Datum: centre of a pump outlet's end face; the arm runs out horizontally.

- Carries a 3 mm discharge tube to a dosing tip that points straight down, 129.5 mm out.
- Outlet: a union nut, M14 × 1, covers the first 6.5 mm of the arm. The outlet's collar is 12.7 mm across, with two level flats, one above and one below the axis, 9.6 apart and 1.8 long. These must stop the arm turning.
- A 4.8 mm ferrule stands proud of the outlet's face. Tightening the nut must press it flush.
- Tip: M7 × 0.75 shank, seated 16.5 mm below the axis, with at least 5 mm of thread.
- The tube must be replaceable and bend no tighter than 15 mm on its centreline.
- Worst load: 10 N at the tip, when the full bottle tips over.
- Splashes of acid, alkali and ethanol.
- 2,000 a year.

PP bears the splashes, and moulding gives both threads and the curved end in one piece. A slide forms the root, and a core unscrews from the nose.

The arm tapers from 17 mm to 11 mm, as the bending moment falls toward the tip. Its weakest place is the threaded root, a ring of about 12.8 by 9.2 mm where the nut ends: 10 N × 123 mm / 150 mm³ is about 8 MPa, well below PP's yield.

Two cheeks, 9.7 mm apart, reach over the outlet's flats and keep the tip pointing down. Inside the root ring a separate boss presses the ferrule flush.

The underside is an open channel, so the tube can be seen and reached and the wall stays even. At the end the arm turns down on a 17 mm radius. A slot over the bend lets the tube be led into the nose, where the M7 thread runs 5.5 mm up to the tip's seat.

The part in FreeCAD (millimetres):

```python
"""Arm."""

import FreeCAD as App
import Part
from FreeCAD import Vector
import math

DRAFT = 1
TIGHT = 0.04
FRONT = (Vector(0, 0, 0), Vector(1, 0, 0), 90)
OUTLET_Y = -10
SHANK_D = 10.5
FITTING_L = 14.5
FITTING = [(SHANK_D / 2 - 0.3, 0), (SHANK_D / 2 + TIGHT, 0.6), (SHANK_D / 2 + TIGHT, 11.3), (6.35, 11.3), (6.35, FITTING_L)]
FLATS, FLATS_L = 9.6, 1.8  # on the fitting's collar; they keep the tip pointing down
UNION_D = 17
UNION_THREAD = 14
REACH, BEND_R, ARM_D, ARM_END_D, ARM_ROOT, NOSE = 154, 17, 17, 11, 6.8, 22
ARM_Y = OUTLET_Y - FITTING_L
ARM_L = REACH + ARM_Y - BEND_R
TUBE_D = 3
TIP_THREAD = 7
TIP_SEAT = 16.5


def turned(contour):
    """The solid that an outline of (r, z) sweeps about z."""
    outline = [(0, contour[0][1]), *contour, (0, contour[-1][1])]
    points = [Vector(r, 0, z) for r, z in outline]
    face = Part.Face(Part.makePolygon(points + points[:1]))
    return face.revolve(Vector(0, 0, 0), Vector(0, 0, 1), 360)


def post(d, start, end, draft=DRAFT):
    """A round boss or cored hole along z that narrows from start to end."""
    return turned([(d / 2, start), (d / 2 - abs(end - start) * math.tan(math.radians(draft)), end)])


def rounded_rectangle(w, l, r, z):
    arcs = [Part.makeCircle(r, Vector(sx * (w / 2 - r), sy * (l / 2 - r), z), Vector(0, 0, 1), angle, angle + 90)
            for sx, sy, angle in ((1, 1, 0), (-1, 1, 90), (-1, -1, 180), (1, -1, 270))]
    edges = []
    for arc, following in zip(arcs, arcs[1:] + arcs[:1]):
        edges += [arc, Part.makeLine(arc.Vertexes[-1].Point, following.Vertexes[0].Point)]
    return Part.Wire(edges)


def slab(w, l, r, start, end, draft=DRAFT):
    """A block with round corners that narrows from start to end."""
    inset = abs(end - start) * math.tan(math.radians(draft))
    return Part.makeLoft([rounded_rectangle(w, l, r, start),
                          rounded_rectangle(w - 2 * inset, l - 2 * inset, r - inset, end)], True, True)


def arm_bore():
    """The tube's way through the root, and the coring round the boss that presses the ferrule."""
    coring = post(FLATS - 0.2, 0, ARM_ROOT + 1.5).cut(post(6.8, ARM_ROOT + 1.5, 0))
    return [post(TUBE_D + 0.5, 0, ARM_ROOT + 5, 0.5).rotated(*FRONT), coring.rotated(*FRONT)]


def channel_outline(z, inset):
    """The channel's plan at height z, with every side moved in by inset."""
    root, end = -ARM_ROOT - 4, -ARM_L - 2
    slope = (5.2 - 2.4) / (root - end)
    x_root = 5.2 - inset * (math.hypot(1, slope) + slope)
    x_end = 2.4 - inset * (math.hypot(1, slope) - slope)
    points = [Vector(-x_root, root - inset, z), Vector(-x_end, end + inset, z),
              Vector(x_end, end + inset, z), Vector(x_root, root - inset, z)]
    return Part.makePolygon(points + points[:1])


def arm_channel():  # open under the arm, for the discharge tube
    channel = turned([(ARM_D / 2 - 2.8, ARM_ROOT), (ARM_END_D / 2 - 2.8, ARM_L + 4)]).rotated(*FRONT)
    below = Part.makeBox(ARM_D, 2 * ARM_L, ARM_D, Vector(-ARM_D / 2, -1.5 * ARM_L, -ARM_D))
    sides = Part.makeLoft([channel_outline(-ARM_D / 2, 0),
                           channel_outline(ARM_D / 2, ARM_D * math.tan(math.radians(DRAFT)))], True, True)
    return channel.fuse(below).common(sides).removeSplitter()


def arm_slot():
    """The slot over the bend, through which the tube is led into the nose."""
    slot = slab(4.3, BEND_R + 13, 0.5, ARM_D / 2, 5.5 - BEND_R).translated(Vector(0, -ARM_L - BEND_R / 2 - 5, 0))
    slot = slot.cut(Part.makeCylinder(BEND_R - TUBE_D / 2 - 0.15, ARM_D,
                                      Vector(-ARM_D / 2, -ARM_L, -BEND_R), Vector(1, 0, 0)))
    bore = post(TUBE_D + 0.6, 0, -TIP_SEAT, 0.5).translated(Vector(0, -ARM_L - BEND_R, 0))
    lead = slab(3.7, 4.7, 1.4, -6, 2 - BEND_R).translated(Vector(0, 0.45 - ARM_L - BEND_R, 0))
    return slot.fuse([bore, lead]).removeSplitter()


# origin on the root's end face
arm = turned([(UNION_THREAD / 2 - 0.6, 0), (UNION_THREAD / 2, 0.6), (UNION_THREAD / 2, ARM_ROOT),
              (ARM_D / 2, ARM_ROOT + 0.2), (ARM_END_D / 2, ARM_L)]).rotated(*FRONT)

bend = Part.Face(Part.Wire(Part.makeCircle(ARM_END_D / 2, Vector(0, -ARM_L, 0), Vector(0, -1, 0))))
bend = bend.revolve(Vector(0, -ARM_L, -BEND_R), Vector(1, 0, 0), 90)

nose = post(ARM_END_D, -BEND_R, -NOSE, 4).translated(Vector(0, -ARM_L - BEND_R, 0))
tip_hole = post(TIP_THREAD, -NOSE, -TIP_SEAT, 0).translated(Vector(0, -ARM_L - BEND_R, 0))

# two cheeks over the fitting's flats
cheeks = Part.makeCylinder(FITTING[-1][0], FLATS_L - 0.2, Vector(0, 0, 0), Vector(0, 1, 0))
cheeks = cheeks.cut(Part.makeBox(UNION_D, FLATS_L - 0.2, FLATS + 0.1, Vector(-UNION_D / 2, 0, -(FLATS + 0.1) / 2)))

arm = arm.fuse([bend, nose, cheeks]).removeSplitter()
for tool in [tip_hole, *arm_bore(), arm_channel(), arm_slot()]:
    arm = arm.cut(tool)

result = arm.removeSplitter()
Part.show(result)
```
